Two straps hold a 10.5 kg battery down in a mobile robot, 300 straps a year. The battery is 250 mm wide, needs 1 mm of play each side, and its top lies 162 mm above the steel floor; a foam pad, 4 mm thick when squeezed, goes between it and each strap. The floor is open under the battery to 126 mm either side of the middle, and the frame's walls stand at 171. Along the robot, measured from the battery's centre, the straps sit at -37 and +47; beside the battery, posts fill +3 to +23 and nuts begin at +70. Slab edges throw the battery up with 3 g, or 309 N: 173 N on the fore strap, which sits nearer the battery's centre, and 136 N on the aft one.

The strap is a hat of 2 mm S355, laser-cut and folded, with feet welded to the floor. Nothing then has to be unscrewed above the battery, which has its own way out below.

Inside it measures 252 × 166 mm: the battery with its play, and the squeezed pad on top. Each foot reaches from 126 to 160 mm, so it lands on solid floor and stays clear of the wall.

The aft strap has 47 mm between the post and the nut. A width of 40 fits there and leaves room for the weld. Taken as a simple beam, the fore strap's top bends with 173 × 252 / 8 = 5.45 N m. On a section of 40 × 2 that is 204 MPa, under three fifths of the yield stress, and the welded legs relieve it further.

The part in CadQuery (millimetres):

```python
"""Battery strap."""

import cadquery as cq

BATTERY_PAD = (6, 4)
SHEET = 3
BATTERY = (250, 180, 165)
STRAP_W = 40
STRAP_T = 2
BATTERY_PLAY = 1
CRADLE_HALF = 160

BAY_HALF = BATTERY[0] / 2 + BATTERY_PLAY
STRAP_TOP = BATTERY[2] + BATTERY_PAD[1] - SHEET
STRAP_HALF = [
    (BAY_HALF, STRAP_TOP),
    (BAY_HALF, 0),
    (CRADLE_HALF, 0),
    (CRADLE_HALF, STRAP_T),
    (BAY_HALF + STRAP_T, STRAP_T),
    (BAY_HALF + STRAP_T, STRAP_TOP + STRAP_T),
]
STRAP_OUTLINE = STRAP_HALF + [(-x, z) for x, z in STRAP_HALF[::-1]]

# Corners (x, z) on the inside and the outside of the bends, alike on both halves
INSIDE = [STRAP_HALF[0], STRAP_HALF[4]]
OUTSIDE = [STRAP_HALF[1], STRAP_HALF[5]]


def at_corner(edge, corners):
    """Whether an edge along y runs through one of the corners (x, z) of either half."""
    c = edge.Center()
    return any(abs(abs(c.x) - x) < 0.01 and abs(c.z - z) < 0.01 for x, z in corners)


strap = (
    cq.Workplane("XZ")
    .polyline(STRAP_OUTLINE)
    .close()
    .extrude(STRAP_W / 2, both=True)
    .edges("|Y")
    .filter(lambda e: at_corner(e, INSIDE))
    .fillet(STRAP_T)
    .edges("|Y")
    .filter(lambda e: at_corner(e, OUTSIDE))
    .fillet(2 * STRAP_T)
)

result = strap
```
